Cover the spinning disc of a robotic mower from above and around, moving with it as the cutting height changes from 20 to 60 mm. 20,000 a year.

Everything is measured from the underside of the motor cup and its axis. The cup is 76 mm across and has three holes for 3.9 mm screws at 29 mm radius, 120 degrees apart. The blades turn 36 mm below, with tips at 110 mm radius and 28 m/s; their screw heads reach 39 mm below. The disc's hub, 40 mm across, is already on the shaft when your part goes on from below. The lower cuff of a rubber bellows, 80.6 mm inside, has to be stretched onto your part between 1 and 6 mm above the cup's underside. At the top of the travel the mower's floor is only 8 mm above that underside, and a ring on the floor, 93 to 98 mm across, only 3 mm. Fixed fences stand 126 mm from the axis at each side, down to 25 mm above the ground, and a hose nipple in each reaches in to 119 mm. Behind the cutter the mower's floor steps down in a wall, 120 mm from the axis at its top and 122 mm at its foot.

Toes must not reach the blades from the side. It meets wet clippings, small stones and a hose jet.

Toes come from the side, so the skirt must reach below the blades. It ends 40 mm under the cup, 4 mm below the blades and 1 mm below their screw heads, and holds that relation at every cutting height because the guard is screwed to the cup. At the highest cut, though, its edge stands 56 mm above the ground, and a toe that slips under it need only rise 4 mm to meet the blades; there the fences must hold the foot back.

The skirt is 117 mm in radius. With a 2.5 mm wall it leaves about 4 mm outside the blade tips, 9 mm to the fences, 5 mm to the wall behind and 2 mm to the hose nipples. From the skirt the top slopes up to a flat floor under the cup, which leaves clippings only a narrow flat ring beside the cup.

A 44 mm hole in the floor passes over the 40 mm hub. Round the cup stands a collar, 84 mm outside, for the bellows' cuff. It is 7.4 mm high and so stays 0.6 mm clear of the mower's floor at the top. A collar close round the cup would be 81 mm outside and stretch the cuff by less than 1%. Moulded rubber of this size can vary by as much, so the cuff could sit loose and let clippings in. At 84 mm the collar stretches it by 4%, and still leaves over 4 mm to the ring on the floor for the bellows to fold in.

PP takes stone strikes without splintering, and wet grass rinses off it. The shape pulls straight from a two-part mould.

The part in CadQuery (millimetres):

```python
"""Blade guard. z = 0 is the ground at the middle cutting height; the cup's underside lies at z = 76."""

import cadquery as cq

SCREW_CLEAR = 4.5
FLOOR_Z = 104
CUT_HEIGHT = 40
LIFT = 20
HUB_D = 40
CUP_Z = 76
CUP_D = 76
GUARD_R, GUARD_T, GUARD_SCREW_R, GUARD_EDGE_Z = 117, 2.5, 29, CUT_HEIGHT - 4  # its skirt ends below the blades
OVERTRAVEL = 0.6  # the collar's gap to the mower's floor at the top of the travel


def outline_of(corners):
    """A sketch from (x, y) or (x, y, radius) corners."""
    points = [c[:2] for c in corners]
    outline = cq.Sketch().polygon(points + points[:1])
    for x, y, radius in (c for c in corners if c[2:]):
        outline = outline.vertices(cq.selectors.NearestToPointSelector((x, y, 0))).fillet(radius).reset()
    return outline


def turned(profile):
    """Revolves (r, z) or (r, z, radius) corners about Z."""
    return cq.Workplane("XZ").placeSketch(outline_of(profile)).revolve(360, (0, 0, 0), (0, 1, 0))


r, collar, under = CUP_D / 2 + 1.8, FLOOR_Z - LIFT - OVERTRAVEL, CUP_Z - GUARD_T  # r is the collar's inside; 84 outside, it stretches the bellows' cuff by 4%
guard = turned([
    (HUB_D / 2 + 2, under), (HUB_D / 2 + 2, CUP_Z), (r, CUP_Z), (r + 0.2, collar), (r + 2.2, collar), (r + 2.4, CUP_Z, 1),
    (50, CUP_Z, 10), (GUARD_R - 2, 58, 8), (GUARD_R, GUARD_EDGE_Z + 2), (GUARD_R, GUARD_EDGE_Z),
    (GUARD_R - GUARD_T, GUARD_EDGE_Z), (GUARD_R - 2 - GUARD_T + 0.3, 58 - GUARD_T + 0.5, 5.5), (49.7, under, 7.5),
])
screws = (
    cq.Workplane("XY", origin=(0, 0, under))
    .polarArray(GUARD_SCREW_R, 0, 360, 3)
    .circle(SCREW_CLEAR / 2)
    .extrude(GUARD_T)
)
guard = guard.cut(screws)

result = guard
```
